- Holds stator and rotor bearings of a robot's joint motor, and must draw out of the case to the rear.
- Datum: front contact face, on the axis; distances run rearward. A thrust disc, pushed by a rubber ring, bears on this face.
- Case bore: 56 mm up to 0.3 mm, then 56.4 mm.
- Two bearings, 6 × 13 × 5 mm, at 0.3 to 5.3 and 7.8 to 12.8 mm.
- Stator: 52 mm across, 4.2 to 16.2 mm; its windings reach forward to 2.4 mm.
- Rotor cup: turns round the bearings, 28.4 mm inside, from 3.4 mm back; its floor steps up to 13.5 mm.
- Circuit board: 54 mm across at 21.4 to 22.6 mm, with four flats on the diagonals, 25.4 mm from the axis.
- Rear cover at 28.9 mm. Two horns, 5 mm high, stand on it in the case's bore, from 45° to 135° and from 225° to 315°. Their ends lie 3.05 mm from the diagonal at 45° and 4.05 mm from the others.
- 1.15 N m peak. 540 a year.

Stator and bearings must share one axis, because the motor's air gap is small. One piece turned from 6061 bar holds both, and it leads the stator's heat into the case.

It is a can of 56.36 mm with a 2.2 mm wall round the stator, which stops against a 0.8 mm step. A 2 mm front plate leaves 0.4 mm to the windings. From it an 18 mm hub reaches back inside the rotor, with 2.5 mm of wall round the bearings and a 2.5 mm shoulder between them.

A closed can couldn't take the board, which is 54 mm across against a bore of 52 mm. So the last 12.2 mm are milled away except for four fingers on the diagonals, where the board has its flats. The fingers rest on the cover, and two at a time carry the motor's reaction into its horns, 1.15 / 0.027 = 43 N in all. One is 6 mm wide and three are 8, so the mount fits the cover at one angle only. They are also what one pulls to get the motor out.

The model, in CadQuery:

```python
"""Large motor mount. A can that holds the stator in its bore and the rotor's bearings in its hub. It slides into the case, and comes out by its four fingers.

z points forward, from the front face of the whole joint module. The mount's front contact face, the brief's datum, lies at z = -24.1.
"""

import cadquery as cq

LEAD_IN = 0.4  # chamfer at seats and spigots
SLIP = 0.04  # a spigot is this much under its bore
TIGHT = 0.02  # the seat of a bearing or dowel is this much under it; half as much for miniature bearings
BALL_BEARINGS = {"MR84": (4, 8, 3), 686: (6, 13, 5), 688: (8, 16, 5), 6800: (10, 19, 5), 6802: (15, 24, 5)}
LIP, BEARING_WIDTH, RETAINER = 1, 5, 2  # one behind the other, from the module's front face
GEARS_FRONT = LIP + BEARING_WIDTH + RETAINER
END_PLAY = 0.2
ROD_GUIDE = 1.5
RING_PILOT = 0.5
WINDING_HEAD = 1.8
STATOR_RIM = 0.8
THRUST_DISC, MOUNT_PLATE, MOUNT_NOSE, CUP_FLOOR = 0.3, 2, 0.6, 1.2
FINGERS = {45: 6, 135: 8, 225: 8, 315: 8}

length = 53
faces = (7, 4)  # width of the planets: output stage, first stage
carrier = 4
ring = 56
room = 56.4  # bore round the motor
rotor_bearing = 686
hub = 18
stator = (52, 12, 36)  # diameter, stack, bore

# The stack inside, as the z of each piece's rear face
second_z = -GEARS_FRONT - END_PLAY - faces[0]
carrier_z = second_z - END_PLAY - carrier
first_z = carrier_z - END_PLAY - faces[1]
ring_z = first_z - END_PLAY
disc_z = ring_z - THRUST_DISC
stator_z = disc_z - MOUNT_PLATE - 0.4 - WINDING_HEAD - stator[1]
hub_z = stator_z + CUP_FLOOR + ROD_GUIDE + 0.7
cup_z = stator_z - RING_PILOT

_, outside, width = BALL_BEARINGS[rotor_bearing]
can, nose, seat = (room - SLIP) / 2, (ring - 0.6) / 2, (stator[0] + SLIP) / 2
front, back, stack_front, end = disc_z, disc_z - MOUNT_PLATE, stator_z + stator[1], -length
# The z of the rear faces of the two bearings
front_bearing, rear_bearing = disc_z - 0.3 - width, hub_z


def bore(z, diameter, depth):
    """A cylinder on the axis, from z towards the front, or towards the rear if depth is negative."""
    return cq.Workplane("XY", origin=(0, 0, z)).circle(diameter / 2).extrude(depth)


# What is open between the fingers
gaps = bore(end, 2 * room, cup_z - end)
for angle, finger_width in FINGERS.items():
    finger = (
        cq.Workplane("XY", origin=(0, 0, end))
        .box(room, finger_width, cup_z - end, centered=(False, True, False))
        .rotate((0, 0, 0), (0, 0, 1), angle)
    )
    gaps = gaps.cut(finger)

mount = (
    cq.Workplane("XZ")
    .polyline([
        (0, front), (nose, front), (nose, front - MOUNT_NOSE), (can - 0.15, front - MOUNT_NOSE), (can, front - MOUNT_NOSE - 0.15), (can, end),
        (seat, end), (seat, stack_front), (seat - STATOR_RIM, stack_front), (seat - STATOR_RIM, back), (hub / 2, back),
        (hub / 2, hub_z), (0, hub_z),
    ])
    .close()
    .revolve(360, (0, 0, 0), (0, 1, 0))
    .cut(gaps)
    .cut(bore(0, outside - 1, -length))
    .cut(bore(front, outside - TIGHT / 2, front_bearing - front))
    .cut(bore(rear_bearing, outside - TIGHT / 2, width))
    .faces(">Z")
    .edges(cq.selectors.RadiusNthSelector(0))
    .chamfer(LEAD_IN)
)

result = mount
```
